This screw feeds the wheel slide of an internal grinding machine, and so decides how finely a bore can be sized.

Distances are from the front face of its bearing housing:
- Bearings: two 7204 (bore 20 mm), from 5 to 33 mm behind the face. A lock nut M20 x 1, 10 mm wide, clamps them from the front.
- Nuts in the slide: a fixed one from 100 to 148 mm behind, a sprung one from 182 to 206 mm. Both have a 24 x 2.5 mm thread and travel 19 mm each way.
- Gear: bore 16 mm with a 5 x 20 mm key, from 10 to 48 mm in front, held by an M8 screw and a washer.
- One ratchet tooth turns the screw 1/1600 of a turn and may move the slide 0.0025 mm at most.
- Grinding pushes along it with 300 N; it must not turn back.
- 30 a year.

With a 2.5 mm lead, one ratchet tooth moves the slide 2.5 / 1600 = 0.0016 mm, inside the 0.0025 allowed. The lead angle is only 2°, so thrust on the slide cannot turn the screw back.

It is turned from 42CrMo4 bar and threaded between chuck and tailstock. The thread runs from 47 to 225 mm behind the housing's face. The sprung nut reaches 206 + 19 = 225 mm, so it never runs off the thread.

A 28 mm collar backs the bearings' inner rings, and the lock nut clamps them against it. This fixes the screw endwise at one place. From there to the fixed nut, at most 86 mm away, it gives 300 x 86 / (314 x 206,000) = 0.0004 mm under the grinding force, a quarter of one step.

The 16 mm end stops 1 mm short of the gear's front, so the washer presses on the gear and not on the shaft.

The model, in build123d:

```python
"""Wheel screw."""

from math import acos, sin, tan
from build123d import *

X = Vector(1, 0, 0)
Z = Vector(0, 0, 1)
CUT = Mode.SUBTRACT
FEED_D = 24
MODULE = 1.5
CROSS_X = (-250, 140)
CROSS_TRAVEL = 19
FEED_BOX_X = (240, 378)
FEED_AT = (1298, 1020)
FEED_TEETH = (18, 72)
FEED_SCREW_AT = (FEED_AT[0], FEED_AT[1] - MODULE * sum(FEED_TEETH) / 2)
CROSS_NUT_L = 48
TAKE_UP_GAP = 34
BACKLASH_NUT_L = 24
G18, G14, G38, G12, G34, UNF34 = 9.73, 13.16, 16.66, 20.96, 26.44, 19.05  # pipe threads to ISO 228, and 3/4-16
PITCH = {4: 0.7, 5: 0.8, 6: 1, 8: 1.25, 10: 1.5, 12: 1.75, 16: 2, 24: 3, G18: 0.907, G14: 1.337, G38: 1.337, G12: 1.814, G34: 1.814, UNF34: 1.588}
KEYS = {5: (5, 20, 3, 2.3), 6: (6, 25, 3.5, 2.8), 8: (7, 40, 4, 3.3), 20: (12, 40, 7.5, 4.9)}  # DIN 6885: height, length, depth in shaft, in hub


def point(axis, at, level):
    """The point at a level along an axis; at is (y, z) across X, (x, z) across Y and (x, y) across Z."""
    u, v = at[:2]
    return Vector({"X": (level, u, v), "Y": (u, level, v), "Z": (u, v, level)}[axis])


def along(at, way, turn=0):
    """The place of a piece whose own z points this way; its own x points up, or at the operator if z is upright."""
    way = Vector(way).normalized()
    side = X if abs(way.Z) > 0.999 else Z - way * way.Z
    return Location(Plane(origin=at, x_dir=side, z_dir=way)) * Rot(0, 0, turn)


def rounded_path(corners, radii, closed=True):
    """Lines and tangent arcs through the corners."""
    ends, edges = [], []
    for k, (here, r) in enumerate(zip(corners, radii)):
        if not r:
            ends.append((here, None, here))
            continue
        back, on = (corners[k - 1] - here).normalized(), (corners[(k + 1) % len(corners)] - here).normalized()
        half = acos(back.dot(on)) / 2
        ends.append((here + back * (r / tan(half)), here + (back + on).normalized() * (r / sin(half) - r), here + on * (r / tan(half))))
    for k, (first, crown, last) in enumerate(ends):
        if crown is not None:
            edges.append(Edge.make_three_point_arc(first, crown, last))
        following = ends[(k + 1) % len(ends)][0]
        if (closed or k + 1 < len(ends)) and (following - last).length > 1e-5:
            edges.append(Edge.make_line(last, following))
    return Wire(edges)


def sketch(axis, outline, level):
    """A face across an axis; each corner of the outline is (u, v) or (u, v, radius)."""
    return Face(rounded_path([point(axis, p, level) for p in outline], [p[2] if len(p) > 2 else 0 for p in outline]))


def turned(profile, place=Location(), mode=Mode.ADD):
    """A profile of (radius, z) or (radius, z, corner radius), revolved about the z of a place."""
    revolve(place * sketch("Y", profile, 0), Axis.Z.located(place), mode=mode)


def stepped(start, steps, bore=0, edge=0.5):
    """The profile of a shaft or ring: (diameter, z at which it ends) for each step, with both ends chamfered."""
    profile, z = [], start
    for d, end in steps:
        profile += [(d / 2, z), (d / 2, end)]
        z = end
    first, last = profile[0][0], profile[-1][0]
    return [(bore / 2, start), (first - edge, start), (first, start + edge), *profile[1:-1], (last, z - edge), (last - edge, z), (bore / 2, z)]


def key_seat(d, width, z, turn=0):
    """Where the key of a shaft along z lies."""
    return Rot(0, 0, turn) * Location(Plane(origin=(d / 2 - KEYS[width][2], 0, z), x_dir=Z, z_dir=X))


def shaft_keyway(d, width, z, turn=0):
    with BuildSketch(Plane(key_seat(d, width, z, turn))) as way:
        SlotOverall(KEYS[width][1], width)
    extrude(way.sketch, amount=width, mode=CUT)


def tapped(place, d, depth):
    """A blind thread down the z of a place, with the tap drill's run-out."""
    core = (d - PITCH[d]) / 2
    floor = depth + 3 * PITCH[d]
    turned([(0, 0), (d / 2, 0), (d / 2, -depth), (core, -depth), (core, -floor), (0, -floor - 0.6 * core)], place, CUT)


CROSS_NUT = along(point("X", FEED_SCREW_AT, CROSS_X[1]), X)
BACKLASH_NUT = CROSS_NUT * Pos(0, 0, -CROSS_NUT_L - TAKE_UP_GAP)


def feed_screw(length, collar):
    """A feed screw from the face of its bearing housing: thread, collar, bearing seat, M20 x 1, keyed end."""
    turned(stepped(-length, [(FEED_D, collar - 14), (20, collar - 6), (28, collar), (20, 10), (16, 47)], edge=1))
    shaft_keyway(16, 5, 24)
    tapped(Pos(0, 0, 47), 8, 17)


WHEEL_SCREW_L = round(FEED_BOX_X[0] - BACKLASH_NUT.position.X) + BACKLASH_NUT_L + CROSS_TRAVEL

with BuildPart() as screw:
    feed_screw(WHEEL_SCREW_L, -33)

result = screw.part
```
